- Spreads the push of a shin over the arm of a leg exoskeleton. A 6 mm foam pad is stuck inside it.
- The arm is a rigid metal yoke, open to the rear: 124 mm wide inside, with a flat 16 mm across its crown and 54 mm corner radii. Its tips end 64 mm behind the crown.
- Two M4 threads in the crown's middle, one above the other, 20 mm apart.
- A calf strap leaves the yoke's tips on the inside and needs 2 mm beside the shell.
- Calves up to 90 mm wide.
- Load: 412 N straight into the crown at every step.
- Nothing hard may be felt through the pad.
- Sweat and cleaning wipes; 4 a year.

The yoke is strong enough alone, so the shell only has to spread the load and follow the leg. A strip of 3 mm ABS, laser-cut flat and bent hot over a former, does that without a mould.

Outside it is 120 mm wide, which leaves the strap its 2 mm a side. With the pad in place, 102 mm remains for the calf. A 16 mm flat at the crown beds on the yoke's flat. The legs run on straight for 36 mm and reach 88 mm behind the crown, 24 mm past the yoke's tips, so the calf never meets metal edges.

The band is 52 mm high. Over a 90 mm calf, 412 N then comes to about 88 kPa, and to more over a slimmer one. Both screw holes are countersunk 9 mm wide from inside, so the heads lie flush under the pad. The corners at the tips are rounded by 8 mm.

The part in CadQuery (millimetres):

```python
"""Shin shell."""

import cadquery as cq

CLEAR = {3: 3.4, 4: 4.5, 5: 5.5, 6: 6.6, 8: 8.4}

CUFF_HALF, CUFF_LEG = 60, 36
CUFF_BAND_AT, CUFF_BAND = 2, 52
SHELL_T = 3
SHELL_FLAT = 16
SHELL_R = 8
SHELL_SCREW = 10
SUNK_D = 9


def u_band(plane, half, thickness, leg, flat):
    """A band bent to a U: its crown's outside is at x = 0, its legs point to -x."""
    radius = half - flat / 2
    inner = radius - thickness
    end = -radius - leg
    return (
        plane.moveTo(end, half)
        .lineTo(-radius, half)
        .tangentArcPoint((radius, -radius))
        .lineTo(0, -flat / 2)
        .tangentArcPoint((-radius, -radius))
        .lineTo(end, -half)
        .lineTo(end, -half + thickness)
        .lineTo(-radius, -half + thickness)
        .tangentArcPoint((inner, inner))
        .lineTo(-thickness, flat / 2)
        .tangentArcPoint((-inner, inner))
        .lineTo(end, half - thickness)
        .close()
    )


shell = (
    u_band(cq.Workplane("XY", origin=(0, 0, CUFF_BAND_AT)), CUFF_HALF, SHELL_T, CUFF_LEG, SHELL_FLAT)
    .extrude(CUFF_BAND / 2, both=True)
    .faces("<X")
    .edges("|Y")
    .fillet(SHELL_R)
)
shell = (
    shell.copyWorkplane(cq.Workplane("ZY", origin=(-SHELL_T, 0, 0)))
    .pushPoints([(k * SHELL_SCREW, 0) for k in (-1, 1)])
    .cskHole(CLEAR[4], SUNK_D, 90, depth=2 * SHELL_T)
)

result = shell
```
